Three infrared sensors of a round floor robot look out through its bumper, and this window closes their openings without blocking the beams or showing what lies behind. With the robot's centre on the floor as datum and y forward, the bumper's outer wall has a radius of 160 mm at z 30 and 159.3 mm at z 71, is 3.4 mm thick and covers the front half from about y 1; its openings run from z 41 to 59, one at x ±16 and one on each flank at y 78 to 104. A decorative band occupies the wall up to z 37, and above z 66 the wall curves inwards. The window meets furniture at 0.3 m/s many times a day; 50,000 a year.

One strip across all three openings looks calmer than three small panes and needs one mould. It runs from z 38.5 to 62, which leaves at least 2 mm of land above and below the openings for adhesive, and keeps it off the band and the curved part of the wall.

Polycarbonate takes the knocks, and a dark infrared-passing grade hides the sensors. The strip is 2 mm thick and follows the bumper's cone, so it lies flush in a recess and leaves about 1.35 mm of bumper wall behind it.

The ends stop at y 9, short of the full half circle. There the curve still opens by about 3°, so the moulding draws straight forward off its core, and goes onto the bumper the same way. The long edges flare outward by 10° and the end corners are rounded by 3 mm. Injection moulding with polished faces keeps the beams clean.

CAD program (build123d, mm):

```python
"""Bumper window."""

import math
from build123d import *

BODY_R, HEIGHT = 160, 80
SEAM_Z = 30
DECK_Z = 73
RIDGE = [(159.3, 71, 30), (156.3, HEIGHT, 0.6), (155, HEIGHT, 0.6), (151, DECK_Z, 2)]  # r, z, rounding
INSET_END_Y = 9
WINDOW_Z = (38.5, 62)
WINDOW_T = 2


def tan(angle):
    return math.tan(math.radians(angle))


def wall_r(z):
    """Radius of the outer wall at a height."""
    return BODY_R - (z - SEAM_Z) * (BODY_R - RIDGE[0][0]) / (RIDGE[0][1] - SEAM_Z)


KEEP = Mode.INTERSECT


def rect(x0, x1, y0, y1, r=0):
    with BuildSketch() as sketch:
        with Locations(((x0 + x1) / 2, (y0 + y1) / 2)):
            Rectangle(abs(x1 - x0), abs(y1 - y0))
        if r:
            fillet(sketch.vertices(), r)
    return sketch.sketch


def outline(points):
    """A closed outline; a third number rounds that corner."""
    with BuildSketch() as sketch:
        Polygon(*[p[:2] for p in points], align=None)
        for p in points:
            if len(p) > 2:
                fillet(sketch.vertices().sort_by_distance((*p[:2], 0))[0], p[2])
    return sketch.sketch


def turned(points):
    """A profile of (r, z) revolved about z, with its seam toward the rear."""
    with BuildPart() as feature:
        with BuildSketch(Plane((0, 0, 0), x_dir=(0, -1, 0), z_dir=(-1, 0, 0))):
            add(outline(points))
        revolve(axis=Axis.Z)
    return feature.part


def inset(z0, z1, depth, proud, play=0):
    """The window, the band, or with play the recess of either: its edges flare outward and its ends are rounded."""
    z0, z1, flare = z0 - play, z1 + play, (depth + proud) * tan(10)
    with BuildPart() as strip:
        add(turned([(wall_r(z0) - depth, z0 + flare), (wall_r(z0) + proud, z0), (wall_r(z1) + proud, z1), (wall_r(z1) - depth, z1 - flare)]))
        with BuildSketch(Plane.YZ):
            add(rect(INSET_END_Y - play, 175, z0 - 0.3, z1 + 0.3, 3))
        extrude(amount=175, both=True, mode=KEEP)
    return strip.part


result = inset(*WINDOW_Z, WINDOW_T, 0)
```
